A robot's litter bin tips between two side bars. This is the right-hand one. It reaches rearward from a cross beam and carries the bin's pivot.

Datum: pivot axis; x forward, z up, y outward from the bin's side. In mm.
- Pivot bearing: 8 outside diameter, 4 wide, from y = 4.5. Its 9.5 flange is outermost, 0.9 thick.
- Cross beam: underside at z = 13.5, with M3 screws at x = 104.5 and 117.5, y = 16.
- A 4 thick rest block with two M3 threads, at x = 30.5 and 43.5, z = 0, sits on the bar's bin side.
- The bin swings through 160°. Its side, with 4 thick fittings, needs the space up to y = 5.
- Load: 3 N at the pivot, the whole loaded bin.

Use is dry. Five are needed each year, and low mass helps the lift drive.

The bar is a cantilever, loaded at its far end and fixed from above. I cut it by laser from 2 mm 5052 aluminium, stand it on edge and bend one ear at the top for the cross beam. The ear turns outward, because the inner side belongs to the swinging bin.

The bar is 27 mm deep, but its lower edge rises toward the front and the bend's slot cuts into its top, which leaves 17 mm at the ear's rear end. With 3 N about 98 mm from there, the stress in that section is 3 × 98 / (2 × 17² / 6) = 3.1 MPa. Strength is ample; the depth gives room round the bearing's seat and meets the beam's height.

The inner face stands at y = 5.5. The bearing's flange then lies just outside the outer face, and its body sits in a reamed 8.03 mm seat. The rear end is rounded about the pivot. Two 3.4 mm holes take the rest block's screws and two more are in the ear. A slot at the ear's rear end relieves the bend. The bar is painted.

The part in CadQuery (millimetres):

```python
"""Right bin bar. The pivot axis lies at x = -160.5, z = 172.5 and the bin's side at y = -105; outward is -y."""

import cadquery as cq

SHEET, BEND_R = 2, 2  # aluminium brackets
M3_FREE = 3.4
PIVOT_SEAT = 8.03
SHIM = (6, 0.5)
BIN_FRONT = -80
BIN_Y = 105
CROSS_Z = 186
EAR_X = -62
EAR_Y = 126
BAR_SCREWS = [(x, EAR_Y - 5) for x in (-56, -43)]
BAR_X, BAR_H, BAR_TOP = (-174, -34), 27, CROSS_Z
TIP_AXIS = (BAR_X[0] + BAR_H / 2, BAR_TOP - BAR_H / 2)
BIN_HUB_T = 4
REST_SCREWS = [(30.5, 0), (43.5, 0)]
BAR_Y = BIN_Y + BIN_HUB_T + SHIM[1] + 1


def upright(y):
    """The side plane (x, z) at y; extrusions from it run toward -y."""
    return cq.Workplane("XZ", origin=(0, y, 0))


def level(z):
    return cq.Workplane("XY", origin=(0, 0, z))


s = -1

(rear, front), low, radius = BAR_X, BAR_TOP - BAR_H, BAR_H / 2
bend = BEND_R + SHEET

side = (
    upright(0)
    .moveTo(rear + radius, BAR_TOP)
    .threePointArc((rear, low + radius), (rear + radius, low))
    .lineTo(BIN_FRONT, low)
    .lineTo(front, BAR_TOP - 15)
    .lineTo(front, BAR_TOP)
    .close()
    .extrude(2 * BIN_Y)
)

ear = (
    cq.Workplane("YZ", origin=(EAR_X, 0, 0))
    .moveTo(s * BAR_Y, low)
    .lineTo(s * BAR_Y, BAR_TOP - bend)
    .tangentArcPoint((s * (BAR_Y + bend), BAR_TOP), relative=False)
    .lineTo(s * EAR_Y, BAR_TOP)
    .lineTo(s * EAR_Y, BAR_TOP - SHEET)
    .lineTo(s * (BAR_Y + bend), BAR_TOP - SHEET)
    .tangentArcPoint((s * (BAR_Y + SHEET), BAR_TOP - bend), relative=False)
    .lineTo(s * (BAR_Y + SHEET), low)
    .close()
    .extrude(front - EAR_X)
)

plate = (
    upright(s * BAR_Y)
    .center((rear + EAR_X) / 2, low + radius)
    .rect(EAR_X - rear, BAR_H)
    .extrude(SHEET)
)

# bend relief
relief = (
    upright(s * BAR_Y)
    .center(EAR_X - 1, BAR_TOP - 1.75)
    .slot2D(7.5, 2, 90)
    .extrude(SHEET)
)

pivot = upright(s * BAR_Y).pushPoints([TIP_AXIS]).circle(PIVOT_SEAT / 2).extrude(SHEET)
rest_holes = (
    upright(s * BAR_Y)
    .pushPoints([(x + TIP_AXIS[0], z + TIP_AXIS[1]) for x, z in REST_SCREWS])
    .circle(M3_FREE / 2)
    .extrude(SHEET)
)
bar_holes = (
    level(BAR_TOP)
    .pushPoints([(x, s * y) for x, y in BAR_SCREWS])
    .circle(M3_FREE / 2)
    .extrude(-SHEET)
)

result = (
    ear.union(plate)
    .intersect(side)
    .cut(relief)
    .cut(pivot)
    .cut(rest_holes)
    .cut(bar_holes)
)
```
